The front wheel of a robotic mower swivels on this upright pin and drops 5 mm when the nose is lifted, which a sensor above must notice; 30,000 a year, wet and dirty. Heights are from the lower face of the lower bush: two plain bushes of 8 mm bore end at 28 mm, a closed roof lies at 37.5 mm with the sensor behind it, and the plastic fork below has its top at -2 mm and a socket 7.92 mm wide and 13 mm deep that must grip the pin. A magnet of 6 x 2 mm rides on the upper end, and the wheel presses up with as much as 75 N, 24 mm off the axis.

Stainless wire, headed with its collar, needs little cutting and no coating. The load bends the pin with 1,800 N mm, which is 38 MPa in the 7.85 mm journal.

The collar, 14 mm wide and 2 mm thick, fills the space between fork and bush and carries the nose. Below it a knurled foot 12 mm long is pressed into the fork. The journal is 0.15 mm under the bushes' bore, so it stays free when they close up a little on being pressed in.

A groove for a spring clip begins at 33 mm, 5 mm above the upper bush, and so sets the drop. The clip carries only the hanging wheel and fork.

The magnet is glued in a pocket 2 mm deep in the top, flush with the end, 1 mm under the roof. The lathe cuts groove and pocket after heading.

The model, in OpenSCAD:

```openscad
// Caster stem, upright along z. The lower face of the lower bush, the brief's zero, lies at z = 80.

$fn = 96;

eps = 0.01;

caster_drop = 5;
socket_z = [65, 78];
stem_d = 8;
stem_collar = [14, 2];
stem_top_z = 116.5;
clip_groove = 0.8;
lift_pocket = [6.1, 2];
bush_play = 0.15;  // off the stem's diameter, where it runs in pressed-in bushes
housing_z = [81, 107];

clip_z = housing_z[1] + 1 + caster_drop;

// Radius and z from the knurled foot to the top: collar, journal, groove for a DIN 6799 clip of 6.
module stem_profile() {
    low = socket_z[0];
    high = socket_z[1];
    collar = stem_collar[0];
    t = stem_collar[1];
    r = (stem_d - bush_play) / 2;
    polygon([
        [0, low + 1],
        [stem_d / 2 - 0.6, low + 1],
        [stem_d / 2, low + 1.6],
        [stem_d / 2, high],
        [collar / 2, high],
        [collar / 2, high + t],
        [r, high + t],
        [r, clip_z],
        [3, clip_z],
        [3, clip_z + clip_groove],
        [r, clip_z + clip_groove],
        [r, stem_top_z - 0.4],
        [r - 0.4, stem_top_z],
        [0, stem_top_z]
    ]);
}

module stem() {
    difference() {
        rotate_extrude() stem_profile();
        // for the lift sensor's magnet
        translate([0, 0, stem_top_z - lift_pocket[1]])
            cylinder(d = lift_pocket[0], h = lift_pocket[1] + eps);
    }
}

stem();
```
